Design the tray that holds nine parts under a glue needle. Datum: the table's centre; y to the rear.
- Each part needs an opening 64 wide and 26 deep from its back edge, then 36 wide to 37, then 11 wide to 54 for its lead. The lead hangs down through the tray near the end.
- The part sits 18 below the tray's top, but its right front corner, 10 x 10, needs support 8 below the top.
- The table has two 5 mm dowels at x = ±124, y = 40, standing 4 high.
- Guides at the corners leave 266.6 x 208.6.
- The tray must seat one way round only, and return within 0.1 mm.
- It is lifted by hand, and counts toward the moving load.
- Glue drips on it. 400 a year.

Phenolic laminate, 25 mm thick, is routed from both sides. It weighs about 1.3 kg with its pockets and grooves; aluminium would be nearly twice that, on every acceleration and every lift.

Nine nests stand in three rows at 84 x 74 mm. That leaves 20 mm between neighbours, and 18 mm between a lead's channel and the next row. The front row's channels run out through the front edge, which keeps the tray inside the guides. The nests are 18 deep with a 7 mm floor; a slot through it lets the lead drop. Corner radii of about 3.5 mm suit the cutter.

Underneath, one dowel has a round hole of 5.05 and the other a slot that points at it. The hole locates and the slot only stops rotation, so the laminate may swell a little without jamming. Both are 5 deep for dowels 4 high. As they lie 40 mm behind the middle, a tray turned round doesn't seat.

The table is closed under the slots of the middle and rear rows. With the slots alone, a lead can hang only 7 mm below the nest's floor; a longer one is caught under the tray, which then doesn't lie flat. So the underside has two grooves, 15 wide and 12 deep: one from side to side at y = 20 to 35, the other at y = -54 to -39 from x = -100 to the right side. They meet the slots' front ends, and the leads run out through them at the sides. The first leaves 2.5 mm of laminate in front of the dowels' seats. In the second, all three leads leave to the right; it holds three of up to 6 mm. The second stops short of the left side because a tray turned round has the dowels under it at y = -40; there one of them still meets solid laminate and keeps the tray from seating.

The part in CadQuery (millimetres):

```python
"""Fixture."""

import cadquery as cq

SLOT_SLACK = 2  # the second of two dowels lies in a slot, so much longer than wide
FIXTURE_SIZE, FIXTURE_T = (266, 208), 25
FIXTURE_DOWELS, FIXTURE_HOLE, FIXTURE_HOLE_DEEP = [(-124, 40), (124, 40)], 5.05, 5  # behind the middle, so that it seats one way round only
NEST_PITCH, NEST_BACK, NEST_DEEP = (84, 74), 89, 18  # the rear row's back wall
NESTS = [(i * NEST_PITCH[0], NEST_BACK - j * NEST_PITCH[1]) for i in (-1, 0, 1) for j in range(3)]
NEST, NEST_STEP, NEST_LEDGE, NEST_CHANNEL, NEST_R = (64, 26), (36, 37), (10, 10, 8), (11, 40, 56), 3.5
GROOVES, GROOVE_W, GROOVE_DEEP = [(-FIXTURE_SIZE[0], 20), (-100, -54)], 15, 12  # left end and front edge; the second stops short, so that a tray turned round still meets a dowel


def at_nests(pocket):
    """The same pocket in every nest."""
    return cq.Workplane("XY").pushPoints(NESTS).eachpoint(lambda loc: pocket.val().moved(loc))


ledge_x = NEST[0] / 2 - NEST_LEDGE[0]
ledge_y = NEST_LEDGE[1] - NEST[1]
# from the step's right inner corner, round the front, to the back left corner
front = [
    (NEST_STEP[0] / 2, -NEST[1]),
    (NEST_STEP[0] / 2, -NEST_STEP[1]),
    (NEST_CHANNEL[0] / 2, -NEST_STEP[1]),
    (NEST_CHANNEL[0] / 2, -NEST_CHANNEL[2] + 2),
    (-NEST_CHANNEL[0] / 2, -NEST_CHANNEL[2] + 2),
    (-NEST_CHANNEL[0] / 2, -NEST_STEP[1]),
    (-NEST_STEP[0] / 2, -NEST_STEP[1]),
    (-NEST_STEP[0] / 2, -NEST[1]),
    (-NEST[0] / 2, -NEST[1]),
    (-NEST[0] / 2, 0),
]
mouth = (
    cq.Workplane("XY")
    .workplane(offset=FIXTURE_T)
    .polyline([(NEST[0] / 2, 0), (NEST[0] / 2, -NEST[1])] + front)
    .close()
    .extrude(-NEST_LEDGE[2])
    .edges("|Z")
    .fillet(NEST_R)
)
floor = (
    cq.Workplane("XY")
    .workplane(offset=FIXTURE_T)
    .polyline([(NEST[0] / 2, 0), (NEST[0] / 2, ledge_y), (ledge_x, ledge_y), (ledge_x, -NEST[1])] + front)
    .close()
    .extrude(-NEST_DEEP)
    .edges("|Z")
    .filter(lambda e: e.Center().x < 0 or abs(e.Center().y + NEST[1]) > 0.1)
    .fillet(NEST_R)
)
floor = (
    floor.edges("|Z")
    .edges(cq.selectors.NearestToPointSelector((ledge_x, -NEST[1], FIXTURE_T - NEST_DEEP / 2)))
    .fillet(NEST_R - 0.4)
)

part = (
    cq.Workplane("XY")
    .box(*FIXTURE_SIZE, FIXTURE_T, centered=(True, True, False))
    .edges("|Z")
    .fillet(NEST_R + 0.5)
    .cut(at_nests(mouth))
    .cut(at_nests(floor))
)

# the work's lead drops through here
part = part.cut(
    cq.Workplane("XY")
    .pushPoints([(x, y - sum(NEST_CHANNEL[1:]) / 2) for x, y in NESTS])
    .slot2D(NEST_CHANNEL[2] - NEST_CHANNEL[1], NEST_CHANNEL[0], 90)
    .extrude(FIXTURE_T)
)

# long leads run out to the sides under the tray
for left, near in GROOVES:
    part = part.cut(
        cq.Workplane("XY")
        .box(FIXTURE_SIZE[0] - left, GROOVE_W, GROOVE_DEEP, centered=False)
        .edges("|Z")
        .fillet(NEST_R)
        .translate((left, near, 0))
    )

# Seats for two dowels: the hole locates, and the slot, which points at it, only clocks.
first, second = FIXTURE_DOWELS
part = part.cut(
    cq.Workplane("XY").pushPoints([first]).circle(FIXTURE_HOLE / 2).extrude(FIXTURE_HOLE_DEEP)
).cut(
    cq.Workplane("XY")
    .pushPoints([second])
    .slot2D(SLOT_SLACK + FIXTURE_HOLE, FIXTURE_HOLE)
    .extrude(FIXTURE_HOLE_DEEP)
)

result = part
```
